This piece holds an aircraft's landing leg, swings it up and locks it down. Datum: the pivot, x outward, z up, in mm.

- Pivot: two flanged bushes, 6 mm outside, flanges 0.8; they run between side plates 20 apart. The plates reach x = 22 above z = 5.
- Leg: a 25 mm carbon tube, its axis through the pivot. It is lacquered and its cut ends are sealed in epoxy, which keeps the carbon off bare aluminium in the wet. Down, it leans out 13.5°; up, it has swung 76° outward. It must be removable.
- Drive nut: 9.4 wide, with a 6 mm spigot each side whose upper and lower flats are 5 apart. It runs along x at z = 12. From -9.4 to 9.4 it lowers the leg; from there to 14 it must only lock it.
- A fixed housing, underside z = 6.9, ends at x = -18 and can stop the leg's inward swing.
- Landing turns the leg outward with 9.4 N m.
- 2,000 a year, used on wet grass.

Fork, lock, stop and tube clamp in one piece would waste much metal if milled from a block. At 2,000 a year I die-cast it in A380, paint it, and machine only the tube seat, bush bore, fork slot, screw hole and the two locking faces.

The fork's two cheeks straddle the nut, with slots 6.5 mm wide for the spigots. One tine ends in a shelf 0.08 mm below the spigots' flats when the leg is down. The nut runs over it, and the landing moment becomes 9.4 / 0.014 = 670 N on two cheeks, with nothing along the screw. A heel on the other side meets the housing's underside.

The cup for the tube is 29 mm wide, more than the gap between the plates, so it starts 25 mm from the pivot, beyond their ends when the leg is up. It is slit and closed by one M3 screw. A 3 mm cross slot frees the clamping band from the cup's floor, and the band thickens toward its ears.

The part in FreeCAD (millimetres):

```python
"""Trunnion. The pivot is the origin and the leg runs along -z; lowered, the piece is turned 13.5° about y, so that the leg leans toward +x."""

import math

import FreeCAD as App
import Part
from FreeCAD import Vector


def both_sides(half):
    """A closed outline from its half on the +y side."""
    return [*half, *((x, -y) for x, y in reversed(half))]


DRAFT = 1
M3_CLEAR = 3.4
TUBE_D = 25
SEAT_PLAY = 0.1
SEAT_D = TUBE_D + SEAT_PLAY
LEAD_IN, EDGE = 0.5, 0.3  # chamfers of the tube's seat, and of the bush bore
BUSH_D = 6
SLIT = 1.6
EAR_HALF = 5
LEG_SPLAY = 13.5
LEG_SWING = 76
HUB_R, HUB_HALF, NECK_WEB, NECK_RIM = 6, 9, 3.6, 2.8
NECK_FOOT_HALF, NECK_FOOT_H, NECK_FOOT_SLOPE = 11.2, 6.5, 30  # the neck spreads toward the cup's wall
NECK_FOOT = [(9.5, 0), (9.2, 8.5), (6.5, NECK_FOOT_HALF), (-6.5, NECK_FOOT_HALF), (-9.2, 8.5)]
CUP_D, CUP_FROM, CUP_FLOOR, CUP_TO, CUP_SLIT_FROM = 29, 25, 3, 54, 33
CUP_EAR = [(12.8, -34), (22, -40), (22, -49), (12.8, -53.5)]
CUP_SCREW_AT = (18, -44.5)
CUP_RELIEF_FROM, CUP_RELIEF_W = 3, 3  # a slot across the slit's end frees the clamp's band from the floor
CUP_HAUNCH = [(14.7, 0.5), (14.4, 7.5), (8, 12)]  # the band thickens toward its ears
FORK_R, FORK_GAP, FORK_PLAY, FORK_SLOT_FROM, FORK_STOCK = 17.5, 10, 0.5, 8.8, 0.5
FORK_TINE = [(-5, 5), (-2.6, 13.7), (1.5, 17.3), (8, 15.8)]  # the tine that lifts the leg, with the leg down
FORK_ANGLE = LEG_SPLAY + LEG_SWING / 2
SHELF_X, SHELF_FOOT, LOCK_PLAY = (10, 16.5), [(16.5, 4.5), (6, -8)], 0.08  # the other tine ends in a shelf that the nut runs onto
HEEL_X, HEEL_FOOT = (-23.5, -16.5), [(-3, -9), (-22.5, 3.2)]  # stops on the fixed housing's underside with the leg down
LEG_TUBE_FROM = CUP_FROM + CUP_FLOOR
SCREW_Z = 12
SPIGOT_D = 6
SPIGOT_FLATS = 5
SHELF_Z = SCREW_Z - SPIGOT_FLATS / 2 - LOCK_PLAY
GEARMOTOR_H = 10
POCKET_PLAY = 0.1
CARRIER_BOTTOM = SCREW_Z - GEARMOTOR_H / 2 - POCKET_PLAY

XZ = App.Placement(Vector(), App.Rotation(Vector(1, 0, 0), 90))  # x stays, y becomes z, and z becomes -y


def outline(points, corner=0, inset=0):
    """A closed wire in XY, its corners rounded, then moved inward by the inset."""
    anticlockwise = sum(a[0] * b[1] - a[1] * b[0] for a, b in zip(points, [*points[1:], points[0]])) > 0
    points = [Vector(x, y, 0) for x, y in (points if anticlockwise else points[::-1])]
    r = corner - inset
    corners = []
    for a, p, b in zip([points[-1], *points[:-1]], points, [*points[1:], points[0]]):
        u, v = (p - a).normalize(), (b - p).normalize()
        inward = Vector(-u.y - v.y, u.x + v.x, 0)
        k = 1 + u.dot(v)
        tip = p + inward * (inset / k)
        if corner:
            reach = r * u.cross(v).z / k
            middle = p + inward * (corner / k) - inward * (r / inward.Length)
            corners.append((tip - u * reach, middle, tip + v * reach))
        else:
            corners.append(tip)
    if not corner:
        return Part.makePolygon([*corners, corners[0]])
    edges = []
    for this, following in zip(corners, [*corners[1:], corners[0]]):
        edges.append(Part.Arc(*this).toShape())
        edges.append(Part.LineSegment(this[2], following[0]).toShape())
    return Part.Wire(edges)


def slot(a, b, r):
    """A slot's wire in XY, from its two centres."""
    along = (b - a).normalize() * r
    across = Vector(-along.y, along.x, 0)
    return Part.Wire([
        Part.LineSegment(a - across, b - across).toShape(),
        Part.Arc(b - across, b + along, b + across).toShape(),
        Part.LineSegment(b + across, a + across).toShape(),
        Part.Arc(a + across, a - along, a - across).toShape(),
    ])


def drafted(profile, height, draft, both=False):
    """A drafted solid up from XY, or both ways; profile gives the wire for an inset."""
    top = profile(height * math.tan(math.radians(draft)))
    solid = Part.makeLoft([profile(0), top.translated(Vector(0, 0, height))], True, True)
    if both:
        solid = solid.fuse(solid.mirror(Vector(), Vector(0, 0, 1)))
    return solid


def rectangle(x0, x1, y0, y1):
    return [(x0, y0), (x1, y0), (x1, y1), (x0, y1)]


def lead_in(d, point, direction, size=EDGE):
    """The cone that chamfers a bore's mouth in a face."""
    return Part.makeCone(d / 2 + size, d / 2 - size, 2 * size, point, direction)


def half_section(points):
    """(radius, z) points for a revolve about Z."""
    return Part.Face(outline(points).transformed(XZ.toMatrix()))


def cup_bore():
    """The leg tube's seat in the trunnion, and its slit."""
    bottom = Vector(0, 0, -CUP_TO)
    bore = Part.makeCylinder(SEAT_D / 2, CUP_TO - LEG_TUBE_FROM, bottom)
    slit = rectangle(TUBE_D / 4, TUBE_D, -SLIT / 2 - 0.4, SLIT / 2 + 0.4)
    return bore.fuse(drafted(lambda inset: outline(slit, inset=inset), CUP_TO - CUP_SLIT_FROM, DRAFT).translated(bottom))


LEG_DOWN = App.Placement(Vector(), App.Rotation(Vector(0, 1, 0), LEG_SPLAY)) * XZ  # the datum's x (outward) and z (up) as they lie in this piece with the leg down
FORK_SPAN = (HEEL_X[1] + 1, FORK_R + 4)  # the heel's end joins the two cheeks


def fork_gap():
    """The room for the nut, between the fork's two cheeks."""
    room = rectangle(*FORK_SPAN, -FORK_GAP / 2 - 0.5, FORK_GAP / 2 + 0.5)
    gap = drafted(lambda inset: outline(room, inset=inset), FORK_R + HUB_R + 3, 1.5)
    return gap.mirror(Vector(), Vector(0, 0, 1)).translated(Vector(0, 0, FORK_R + 1))


def trunnion_casting():
    """Along -z; the fork and its heel stand out over the hub."""
    fork = [*FORK_TINE, *((x, SHELF_Z + FORK_STOCK) for x in SHELF_X), *SHELF_FOOT, *HEEL_FOOT, *((x, CARRIER_BOTTOM + FORK_STOCK) for x in HEEL_X)]
    casting = drafted(lambda inset: outline(fork, inset=inset), HUB_HALF - 0.2, 1.5, both=True).transformed(LEG_DOWN.toMatrix())
    casting = casting.cut(fork_gap())
    neck = drafted(lambda inset: slot(Vector(0, -CUP_FROM, 0), Vector(0, 0, 0), HUB_R - inset), HUB_HALF, 1.5, both=True)
    casting = casting.fuse(neck.transformed(XZ.toMatrix())).removeSplitter()
    foot = [*NECK_FOOT, *((-x, -y) for x, y in NECK_FOOT)]
    neck_foot = drafted(lambda inset: outline(foot, inset=inset), NECK_FOOT_H, NECK_FOOT_SLOPE)
    casting = casting.fuse(neck_foot.translated(Vector(0, 0, -CUP_FROM - 1))).removeSplitter()

    pocket = rectangle(NECK_RIM - HUB_R, HUB_R - NECK_RIM, -CUP_FROM + 0.5, -HUB_R - 0.5)
    for side, turn in ((1, 0), (-1, 180)):
        recess = drafted(lambda inset: outline(pocket, corner=1.5, inset=inset), NECK_FOOT_HALF - NECK_WEB / 2, 4)
        face = App.Placement(Vector(0, side * NECK_FOOT_HALF, 0), App.Rotation(Vector(0, 0, 1), turn) * XZ.Rotation)
        casting = casting.cut(recess.transformed(face.toMatrix()))
        casting = casting.cut(lead_in(BUSH_D, Vector(0, side * HUB_HALF, 0), Vector(0, -side, 0)))

    r = CUP_D / 2
    cup = half_section([(0, -CUP_FROM - 0.01), (HUB_HALF + 1, -CUP_FROM - 0.2), (r - 1, -CUP_FROM - 0.6), (r, -CUP_FROM - 1.6), (r, -CUP_TO), (0, -CUP_TO)])
    casting = casting.fuse(cup.revolve(Vector(), Vector(0, 0, 1), 360)).removeSplitter()
    ears = drafted(lambda inset: outline(CUP_EAR, corner=1, inset=inset), EAR_HALF, 2, both=True)
    casting = casting.fuse(ears.transformed(XZ.toMatrix())).removeSplitter()
    haunch = Part.Face(outline(both_sides(CUP_HAUNCH))).extrude(Vector(0, 0, CUP_TO - CUP_SLIT_FROM))
    casting = casting.fuse(haunch.translated(Vector(0, 0, -CUP_TO))).removeSplitter()

    relief_r = CUP_RELIEF_W / 2
    relief_from = Vector(CUP_RELIEF_FROM + relief_r, -CUP_SLIT_FROM, 0)
    relief_to = Vector(CUP_RELIEF_FROM + CUP_D - relief_r, -CUP_SLIT_FROM, 0)
    relief = drafted(lambda inset: slot(relief_from, relief_to, relief_r - inset), r + 1, -2.5, both=True)
    return casting.cut(relief.transformed(XZ.toMatrix()))


fork = App.Placement(Vector(), App.Rotation(Vector(0, 1, 0), FORK_ANGLE - 90)) * XZ
trunnion = trunnion_casting().cut(cup_bore())
trunnion = trunnion.cut(Part.makeCone(SEAT_D / 2 + LEAD_IN, SEAT_D / 2, LEAD_IN, Vector(0, 0, -CUP_TO)))
half = (SPIGOT_D + FORK_PLAY) / 2
fork_slot = Part.makeBox(FORK_R + 1 - FORK_SLOT_FROM, 2 * half, 2 * HUB_HALF, Vector(FORK_SLOT_FROM, -half, -HUB_HALF))
trunnion = trunnion.cut(fork_slot.transformed(fork.toMatrix()))
# the two faces between which the lowered leg is locked
for (x0, x1), z in ((SHELF_X, SHELF_Z), ((HEEL_X[0], HEEL_X[1] + 3), CARRIER_BOTTOM)):
    stock = Part.makeBox(x1 - x0, 2 * FORK_STOCK, 2 * HUB_HALF, Vector(x0, z, -HUB_HALF))
    trunnion = trunnion.cut(stock.transformed(LEG_DOWN.toMatrix()))
for d, (x, z) in ((BUSH_D, (0, 0)), (M3_CLEAR, CUP_SCREW_AT)):
    trunnion = trunnion.cut(Part.makeCylinder(d / 2, 2 * CUP_D, Vector(x, -CUP_D, z), Vector(0, 1, 0)))

result = trunnion.removeSplitter()
Part.show(result)
```
